Pan and tilt of a patrol robot's camera head each have a worm gear, driven by a belt. Design the worm. Positions run along its axis from the point opposite the wheel's centre.

- Wheel: phosphor bronze, 60 teeth of module 1, 8 mm wide, hobbed to suit the worm's lead angle. Distance between the axes: 36.6 mm.
- One turn of the worm moves the wheel by one tooth, and the head must not turn the worm back.
- Bearings: two 625 (5 × 16 × 5), from 19 to 24 mm on each side.
- Pulley: bore 5 mm, from 28 to 43 mm, with an M3 set screw at 31 mm. The belt pulls with up to 60 N at 38.5 mm.
- The wheel's clutch slips at 8 N m, which is 266 N along the worm.
- It runs in grease, at up to 600 rpm. 400 a year.

The wheel's pitch circle is about 60.2 mm, so the distance between the axes leaves 13 mm for the worm's. A single start of module 1 then climbs at asin(1 / 13) = 4.4°, shallow enough for friction to hold the head without a brake.

The thread is 15 mm over its tips and 20 mm long, about six turns. It is cut with a 40° tool. The worm is C45, harder than the bronze wheel, so wear falls on the wheel.

Shoulders of 8 mm at 19 mm on each side rest against the bearings' inner rings and take the 266 N. The 5 mm journal carries on to 43 mm for the pulley, slightly thinner there so that bearing and pulley slide on. A flat, 0.5 mm deep, takes the set screw.

The belt's pull bends the journal at the bearing with 60 × 17 / 12.3 = 83 MPa, which C45 carries easily.

CAD program (FreeCAD, mm):

```python
"""Worm."""

import math
import FreeCAD as App
import Part
from FreeCAD import Vector

MODULE = 1
WHEEL_TEETH = 60
WORM_D = 13
WORM_L = 20
LEAD_ANGLE = math.degrees(math.asin(MODULE / WORM_D))
WHEEL_D = MODULE * WHEEL_TEETH / math.cos(math.radians(LEAD_ANGLE))
LEAD = math.pi * WHEEL_D / WHEEL_TEETH
WORM_TIP = 0.66
LUG_OUT = 24
PULLEY_X = 28


def tan(angle):
    return math.tan(math.radians(angle))


def outline(corners):
    """A closed polygon of (x, z) corners."""
    return Part.makePolygon([Vector(x, 0, z) for x, z in corners + corners[:1]])


def turned(profile):
    """Revolves (radius, z) about Z, with the seam on the -x side."""
    face = Part.Face(outline([(-r, z) for r, z in profile]))
    return face.revolve(Vector(0, 0, 0), Vector(0, 0, 1), 360)


WORM_FAR = [(2.2, -LUG_OUT), (2.5, -LUG_OUT + 0.3), (2.5, -LUG_OUT + 5), (4, -LUG_OUT + 5), (4, -WORM_L / 2 - 2), (5, -WORM_L / 2 - 2), (WORM_D / 2 + MODULE, -WORM_L / 2)]
WORM_NEAR = [(2.2, PULLEY_X + 15), (2.49, PULLEY_X + 14.7), (2.49, LUG_OUT + 1), (2.5, LUG_OUT), *[(r, -z) for r, z in WORM_FAR[2:]]]

root, top = WORM_D / 2 - 1.25 * MODULE, WORM_D / 2 + 1.2 * MODULE
wide = WORM_TIP / 2 + (top - root) * tan(20)
section = outline([(root, -WORM_TIP / 2), (top, -wide), (top, wide), (root, WORM_TIP / 2)])
turns = Part.Wire(Part.makeLongHelix(LEAD, 8 * LEAD, WORM_D / 2, 0))
groove = turns.makePipeShell([section], True, True)
groove.translate(Vector(0, 0, -4 * LEAD))

worm = turned([(0, WORM_FAR[0][1]), *WORM_FAR, *WORM_NEAR[::-1], (0, WORM_NEAR[0][1])])
worm = worm.cut(groove)
worm = worm.cut(Part.makeBox(1, 6, 5, Vector(2, -3, PULLEY_X + 0.5)))

result = worm
Part.show(result)
```
